Swinging gear case for a robot's right drive wheel. Points are (back, up) from the floor under the axle; w is the distance outward from the robot's middle, mm.

- Pivot: 4 mm pin at (-66, 29), between faces at w 107.6 and 146. Swings 25° down; upper stop at height 57.6, 0.5 to 10 back.
- Axle at (0, 35), in a 5 x 9 x 8 bush. Hollow wheel: w 108 to 126, 53.6 across inside, its centre boss ending at 118.5.
- Motor: 24.4 diameter, axis (-54, 46), face at w 136.5, pilot 6.4, two M2 holes 17 apart.
- Gear pins, 2 x 20, from w 124.7: (-40.8, 31.2) and (-23.6, 39.2). Gears start at w 132.0 and 129.7; radii 16.6 and 15.1, and 19.7 on the axle.
- Cover closes at w 143.5, with three 2.2 tapping screws at (-37, 56), (-19, 16.8) and (25, 35).
- Spring: 13 N backward at (-63.3, 67.3), w 142.
- Room: w 106.5 to 147; roof at 61, open from -72.7 to -52.1, and on to -6 at w 138.1 to 146.1 for peg and spring.
- Drop switch: as the wheel drops, the horn pushes its lever, whose tip lies at -53.2, 65.6 to 68.8 up, and reaches out to w 130.2.
- Tyre 18 N, 0.55 N m.
- 300,000 yearly.

One ABS moulding is arm, gear case and motor mount together, so a single tool sets all the gear centres. It is a tray 16.5 deep with a 2 mm floor, drawn round the gears with about 0.7 or more to spare.

The pivot runs in a sleeve 37.7 long. The tyre's middle, at w 117, lies 10 beside the tray, so its load also twists the arm; the long sleeve takes that.

A horn rises through the open roof to the spring. It acts 38.3 above the pivot and the axle is 66 behind: 13 x 38.3 / 66 = 7.5 N on the tyre with the arm up. A barbed peg keeps the hook on.

The motor sits in a cup sunk 9.5 into the tray, which brings its shaft level with the gears. The axle's boss reaches 6 into the hollow wheel and stops 1.5 short of the wheel's own boss, a narrow way for dust. Small bosses round the gear pins stop 0.2 short of the gears.

The part in build123d (millimetres):

```python
"""Right wheel arm. x runs back, y up and z inward, so that w is -z. It is drawn as the left arm, where w is z, and mirrored at the end."""

import itertools
import math
from build123d import *

WALL = 2
DRAFT = 0.6
PILOT = 2.3
SMALL_PILOT = 1.75
SMALL_BOSS = 5
GRIP, LAND = 0.06, 2.8  # interference of a press fit in plastic, and the length of it that has no draft
COVE = 0.9
PIN_SEAT = 0.99  # bore for a pressed steel pin, as a share of its diameter
WHEEL_D = 70
AXLE, PIVOT, WHEEL_MOTOR = (0, WHEEL_D / 2), (-66, 29), (-54, 46)
WHEEL_STAGES = [(0.6, 12, 54), (0.7, 12, 42), (0.8, 12, 48)]  # module, pinion, wheel: 63 to 1
ARM_X, ARM_RIM, MOTOR_FACE, SLEEVE_X = 127, 143.5, 136.5, 108
GEAR_X = [139.5, 135.5, 129.7]  # inner face of each stage
ARM_SCREWS = [(-37, 56), (-19, 16.8), (25, 35)]
PIVOT_D = 4
GEAR_PIN = 2
HORN_Y = (-72, -68)
SPRING_Z = 67.3
SPRING_Y = (-63.3, 12.7)
PEG = 2.8


def one(faces):
    return Sketch() + list(faces)


def polar(r, angle, at=(0, 0)):
    return at[0] + r * math.cos(math.radians(angle)), at[1] + r * math.sin(math.radians(angle))


def moved(points, by, turn=0):
    c, s = polar(1, turn)
    return [(by[0] + x * c - y * s, by[1] + x * s + y * c) for x, y in points]


def facing_up(wire):
    face = Face(wire)
    return face if face.normal_at().Z > 0 else Face(face.wrapped.Reversed())


def disc(d, *places):
    return one(Pos(x, y) * Face(Wire.make_circle(d / 2)) for x, y in places or [(0, 0)])


def outline(*corners):
    """A polygon; a third number rounds that corner."""
    face = facing_up(Wire.make_polygon([c[:2] for c in corners]))
    for x, y, *radius in corners:
        if radius and radius[0]:
            face = face.fillet_2d(radius[0], [face.vertices().sort_by_distance((x, y, 0))[0]])
    return one([face])


def rect(x0, x1, y0, y1, r=0):
    return outline((x0, y0, r), (x1, y0, r), (x1, y1, r), (x0, y1, r))


def hull(*circles):
    """The outline of a band round circles (x, y, r), given anticlockwise."""
    turns = []
    for a, b in zip(circles, circles[1:] + circles[:1]):
        turns.append(math.degrees(math.atan2(b[1] - a[1], b[0] - a[0]) - math.acos((a[2] - b[2]) / math.dist(a[:2], b[:2]))))
    edges = []
    for k, (a, b) in enumerate(zip(circles, circles[1:] + circles[:1])):
        span = (turns[k] - turns[k - 1]) % 360
        edges.append(Edge.make_three_point_arc(*(polar(a[2], turns[k] - span * f, a) for f in (1, 0.5, 0))))
        edges.append(Edge.make_line(polar(a[2], turns[k], a), polar(b[2], turns[k], b)))
    return one([facing_up(Wire(edges))])


def rounded(sketch, r):
    """The sketch with all its sharp corners rounded."""
    sharp = lambda face: [a.end_point() for a, b in itertools.permutations(face.edges(), 2) if (a @ 1 - b @ 0).length < 0.001 and (a % 1).get_angle(b % 0) > 20]
    return one(face.fillet_2d(r, [face.vertices().sort_by_distance(corner)[0] for corner in sharp(face)]) for face in sketch.faces())


def prism(sketch, z0, z1, draft=DRAFT):
    """The sketch lies at z0, and the solid narrows by the draft toward z1."""
    solids, way = [], math.copysign(1, z1 - z0)
    for face in sketch.faces():
        solid = Solid.extrude(Pos(0, 0, z0) * face, (0, 0, z1 - z0))
        flanks = [f for f in solid.faces() if abs(f.normal_at().Z) < 0.5]
        solids.append(solid.draft(flanks, Plane((0, 0, z0), z_dir=(0, 0, way)), draft) if draft else solid)
    return Part() + solids


def pad(sketch, z0, z1, draft=DRAFT):
    add(prism(sketch, z0, z1, draft))


def pocket(sketch, z0, z1, draft=DRAFT):
    add(prism(sketch, z0, z1, draft), mode=Mode.SUBTRACT)


def bore(d, places, z0, z1):
    pocket(disc(d, *places), z0, z1, 0)


def seat(sketch, mouth, bottom):
    """A pocket that grips on a straight land at its bottom; the draft above it is the lead-in."""
    land = bottom + math.copysign(LAND, mouth - bottom)
    pocket(sketch, land, bottom, 0)
    pocket(sketch, land, mouth, -DRAFT)


def pilots(places, z0, z1, small=False):
    pocket(disc(SMALL_PILOT if small else PILOT, *places), z0, z1)


def inside_corners(part):
    """The edges at which two faces meet in a notch."""
    normals, notches = {}, ShapeList()
    for face in part.faces():
        for edge in face.edges():
            normal = face.normal_at(edge @ 0.5)
            if normals.setdefault(edge, normal).cross(normal).dot(edge % 0.5) > 0.5:
                notches.append(edge)
    return notches


def at_height(edges, *heights):
    return edges.filter_by(lambda edge: any(all(abs((edge @ k).Z - z) < 0.01 for k in (0, 0.5, 1)) for z in heights))


def meeting(a, ra, b, rb):
    """The point ra from a and rb from b, on the right of the way from a to b."""
    d = math.dist(a, b)
    return polar(ra, bearing(a, b) - math.degrees(math.acos((ra**2 + d**2 - rb**2) / (2 * ra * d))), a)


def bearing(a, b):
    return math.degrees(math.atan2(b[1] - a[1], b[0] - a[0]))


def spacing(stage):
    return stage[0] * (stage[1] + stage[2]) / 2


GEAR_B = polar(spacing(WHEEL_STAGES[2]), 170, AXLE)
GEAR_A = meeting(WHEEL_MOTOR, spacing(WHEEL_STAGES[0]), GEAR_B, spacing(WHEEL_STAGES[1]))
SLEEVE, PIVOT_BORE = (SLEEVE_X, ARM_RIM + WALL + 0.2), PIVOT_D + 0.1


def arm_outline(grow=0):
    return hull((*AXLE, 20.8 + grow), (*WHEEL_MOTOR, 12.8 + grow), (*PIVOT, 2.7 + grow), (*GEAR_A, 17.3 + grow))


def arm_plan():
    return rounded(arm_outline(1.8) + hull((20, AXLE[1], 4), (*ARM_SCREWS[2], 3)), COVE)


def make_left_wheel_arm():
    wall = ARM_X + WALL
    horn = rect(*HORN_Y, 40, SPRING_Z + 3.7, 1)
    with BuildPart() as arm:
        pad(arm_plan() + horn + rect(HORN_Y[0] + 1, -60, 41, 52), ARM_RIM, ARM_X)
        pocket(arm_outline(), ARM_RIM, wall)
        pad(disc(28.4, WHEEL_MOTOR), wall, MOTOR_FACE + WALL)
        for level in (wall, MOTOR_FACE + WALL):
            fillet(at_height(inside_corners(arm.part), level), COVE)
        webs = one(hull((x, y, SMALL_BOSS / 2), (x, y + math.copysign(3, y - AXLE[1]), 3.4)) for x, y in ARM_SCREWS[:2]) & arm_outline(1)
        pad(disc(8.4, PIVOT) + webs, wall, ARM_RIM)
        pad(disc(8.6, PIVOT), ARM_X, SLEEVE_X)
        pad(disc(7.6, PIVOT), ARM_RIM, SLEEVE[1])
        pad(disc(13, AXLE), ARM_X, ARM_X - 7)  # reaches into the hub as a dust trap
        pad(disc(5, GEAR_A, GEAR_B), ARM_X, ARM_X - 3.4)
        pad(disc(5, GEAR_A), wall, 131.8)
        pad(disc(5, GEAR_B), wall, GEAR_X[2] - 0.2)
        pocket(disc(25, WHEEL_MOTOR), ARM_X, MOTOR_FACE)
        fillet(at_height(inside_corners(arm.part), ARM_X, MOTOR_FACE), COVE)
        bore(6.5, [WHEEL_MOTOR], MOTOR_FACE, ARM_RIM)  # pilot of a size 370 motor
        bore(2.2, wheel_motor_screws(), MOTOR_FACE, ARM_RIM)
        seat(disc(9 - GRIP, AXLE), wall, wall - 8)  # for a 5 x 9 x 8 bush
        bore(6, [AXLE], wall, ARM_X - 7)
        bore(PIVOT_BORE, [PIVOT], *SLEEVE)
        seat(disc(GEAR_PIN * PIN_SEAT, GEAR_A, GEAR_B), GEAR_X[1], ARM_RIM - 18.8)
        pilots(ARM_SCREWS, ARM_RIM, wall + 2, True)
        pocket(rect(HORN_Y[0] + 2, -68, 43, 50), ARM_RIM, wall + 2)
        peg = [(-5.7, -7.3), (0, -3.8), (0, 3.3), (-PEG - 0.6, 3.3), (-PEG - 0.6, 1.3), (-PEG, 0.7), (-PEG, -0.7), (-5.7, -0.7)]
        pad(outline(*moved(peg, (SPRING_Y[0], SPRING_Z))), ARM_RIM, ARM_RIM - PEG)  # barbed peg for the spring's hook
    return arm.part


def wheel_motor_screws():
    return moved([(8.5, 0), (-8.5, 0)], WHEEL_MOTOR, bearing(WHEEL_MOTOR, GEAR_A) + 90)


piece = make_left_wheel_arm()
about = Plane.XY

with BuildPart() as twin:
    mirror(piece, about)

result = twin.part
```
